- Carries four straight strips of eight sample tubes at 15,000 rpm. Heights are from its underside.
- Tubes: 9 mm pitch, 6.0 mm across, 17° included cone over the last 11 mm, tips 16.8 mm below the 7.8 mm wide linking band that supports them. Full strip 3 g. At least 17,000 × g at every tip; pellets near the tips, liquid off the caps at rest.
- Steel hub: 20.02 ±0.005 mm across; its 27 mm flange lands at 11 mm over a 24 × 1 O-ring. A 30 mm nut, 3.5 mm thick, clamps upward at 4 mm with 5 kN.
- Lid: 45° inner cone, 166 mm across at 19.1 mm, 164 mm at 20.1 mm. Its flat step at 18.6 mm presses a 160 × 2 O-ring, inside a 170.2 mm wall ending at 17 mm.
- At most 195 mm across and 1.0 kg; stress under a third of yield.
- Steam at 121 °C. 1,500 a year.

Tubes at 45° pellet near the tip and keep liquid off the caps. Their middle tips run at 77.5 mm radius, which gives 19,500 × g.

At 176 mm across, spin would put about 45 MPa on the bore of a flat disc. Here a rim up to 22 mm thick pulls on an 11 mm floor, 7 mm at the bore, which makes it about 60 MPa. The pull sits some 4 mm above the floor's middle and bends it, for up to 30 MPa more. The hub's fit adds up to 50 MPa, so the bore sees 140 MPa at most. 7075-T6 allows 165 MPa; 6061-T6 would allow only 92. Steel would break the mass limit.

The body is turned from a sawn disc, with bore and rim in one chucking so that hub and lid run true. The square recess is milled, then the four rows on a tilted indexer.

Pockets are 6.2 mm at the mouth and 17.8 mm deep. The band lands first and leaves the cone 0.08 mm clear, so tubes don't wedge. End pockets are spot-faced where the slope curves.

At the rim, a ledge at 17 mm leaves the O-ring 1.6 mm under the lid's step. The spigot leans out 15° over the ring to keep it on, and its 45° edge centres the lid. A 32 mm counterbore hides the nut.

CAD program (build123d, mm):

```python
"""Rotor body."""

import math
from build123d import *

EDGE = 0.4  # edge break
BODY_D = 176
FOOT_D = 171
FOOT_H = 6
LEDGE_D = 170
LEDGE_Z = 17  # the rim O-ring lies here
SPIGOT_D = 165.8
SPIGOT_Z = 20
SPIGOT_CONE = 0.8  # 45 degrees; the lid lands on it and is centred by it
DOVETAIL = 15  # the spigot leans out over the O-ring and keeps it down
CROWN_D = 163  # foot of the cone that rises to the top face
TOP_D = 154
BODY_H = 22
HUB_BORE = 20
COUNTERBORE_D = 32  # takes the hub's nut
COUNTERBORE_Z = 4
FLANGE_RING = (24, 1)  # O-ring under the hub's flange; it keeps spills out of the fit
FLANGE_GLAND = 0.8  # 20 % squeeze
FLANGE_GLAND_W = 1.4
FLOOR_Z = 11
FLOOR_SIDE = 119
FLOOR_CORNER = 28
TUBE_ANGLE = 45
ROWS = 4
ROW_RISE = 6  # pocket mouths above the floor
TUBES = 8
PITCH = 9
POCKET_D = 6.2
POCKET_LEAD = 0.5
POCKET_CONE = 17  # included angle
POCKET_END_R = 1.5
SPOT_D = 8  # the end pockets are spot-faced where the slope curves, so that the strip's band lies flat
POCKET_PLAY = 0.08  # round the tube's cone when the strip's band lies on the slope: a spin can't wedge it
TUBE_D = 6
TUBE_L = 21
TUBE_CONE_L = 11
BAND_Z = -3.6
WEB_T = 0.6
DOVETAIL_Z = SPIGOT_Z - SPIGOT_CONE
DOVETAIL_D = SPIGOT_D - 2 * (DOVETAIL_Z - LEDGE_Z) * math.tan(math.radians(DOVETAIL))
ROW_Y = FLOOR_SIDE / 2 + ROW_RISE / math.tan(math.radians(TUBE_ANGLE))
ROW_Z = FLOOR_Z + ROW_RISE
HALF_CONE = math.radians(POCKET_CONE / 2)
STRIP_PROUD = WEB_T - BAND_Z
SHOULDER_DEPTH = TUBE_L - TUBE_CONE_L - STRIP_PROUD + POCKET_PLAY / math.sin(HALF_CONE)  # where the pocket is as wide as the tube
ON_BASE = (Align.CENTER, Align.CENTER, Align.MIN)
ROW_PLACES = [Rot(0, 0, 360 / ROWS * i) * Pos(0, ROW_Y, ROW_Z) * Rot(TUBE_ANGLE, 0, 0) for i in range(ROWS)]


def groove(inner_d, outer_d, z, width):
    """The section of a square ring groove, from z upward."""
    with BuildSketch(Plane.XZ) as section:
        with Locations((inner_d / 2, z)):
            Rectangle((outer_d - inner_d) / 2, width, align=Align.MIN)
    return section.sketch


def rim(part, d, z):
    """The circular edge of diameter d at height z."""
    return [e for e in part.edges().filter_by(GeomType.CIRCLE) if abs(2 * e.radius - d) < 1e-3 and abs(e.arc_center.Z - z) < 1e-3]


def pocket():
    """Lead-in, parallel mouth, the tube's cone and a round end."""
    r, slope = POCKET_D / 2, math.tan(HALF_CONE)
    end_r = POCKET_END_R * math.cos(HALF_CONE)
    cone_z = -SHOULDER_DEPTH + (r - TUBE_D / 2) / slope
    end_z = cone_z - (r - end_r) / slope
    tip_z = end_z - POCKET_END_R * (1 - math.sin(HALF_CONE))
    with BuildPart() as form:
        with BuildSketch(Plane.XZ):
            with BuildLine():
                Polyline((0, tip_z), (0, POCKET_LEAD), (r + 2 * POCKET_LEAD, POCKET_LEAD), (r, -POCKET_LEAD), (r, cone_z), (end_r, end_z))
                RadiusArc((end_r, end_z), (0, tip_z), POCKET_END_R)
            make_face()
        revolve(axis=Axis.Z)
    return form.part


form = pocket()
with BuildPart() as body:
    with BuildSketch(Plane.XZ):
        Polygon((HUB_BORE / 2, COUNTERBORE_Z), (COUNTERBORE_D / 2, COUNTERBORE_Z), (COUNTERBORE_D / 2, 0), (FOOT_D / 2, 0), (BODY_D / 2, FOOT_H),
                (LEDGE_D / 2, LEDGE_Z), (DOVETAIL_D / 2, LEDGE_Z), (SPIGOT_D / 2, DOVETAIL_Z), (SPIGOT_D / 2 - SPIGOT_CONE, SPIGOT_Z),
                (CROWN_D / 2, SPIGOT_Z), (TOP_D / 2, BODY_H), (HUB_BORE / 2, BODY_H), align=None)
    revolve(axis=Axis.Z)
    fillet(rim(body, LEDGE_D, LEDGE_Z) + rim(body, COUNTERBORE_D, COUNTERBORE_Z), EDGE)
    # Square recess with sloping sides
    with BuildSketch(Plane.XY.offset(FLOOR_Z)):
        RectangleRounded(FLOOR_SIDE, FLOOR_SIDE, FLOOR_CORNER)
    extrude(amount=BODY_H - FLOOR_Z, taper=TUBE_ANGLE - 90, mode=Mode.SUBTRACT)
    chamfer(rim(body, HUB_BORE, FLOOR_Z) + rim(body, COUNTERBORE_D, 0), EDGE)
    # Groove for the O-ring under the hub's flange
    revolve(groove(sum(FLANGE_RING) - FLANGE_GLAND_W, sum(FLANGE_RING) + FLANGE_GLAND_W, FLOOR_Z - FLANGE_GLAND, FLANGE_GLAND), Axis.Z, mode=Mode.SUBTRACT)
    # A row of pockets in each side
    with Locations(*ROW_PLACES):
        with GridLocations(PITCH, 0, TUBES, 1):
            add(form, mode=Mode.SUBTRACT)
        with GridLocations(PITCH * (TUBES - 1), 0, 2, 1):
            Cylinder(SPOT_D / 2, POCKET_LEAD, align=ON_BASE, mode=Mode.SUBTRACT)

result = body.part
```
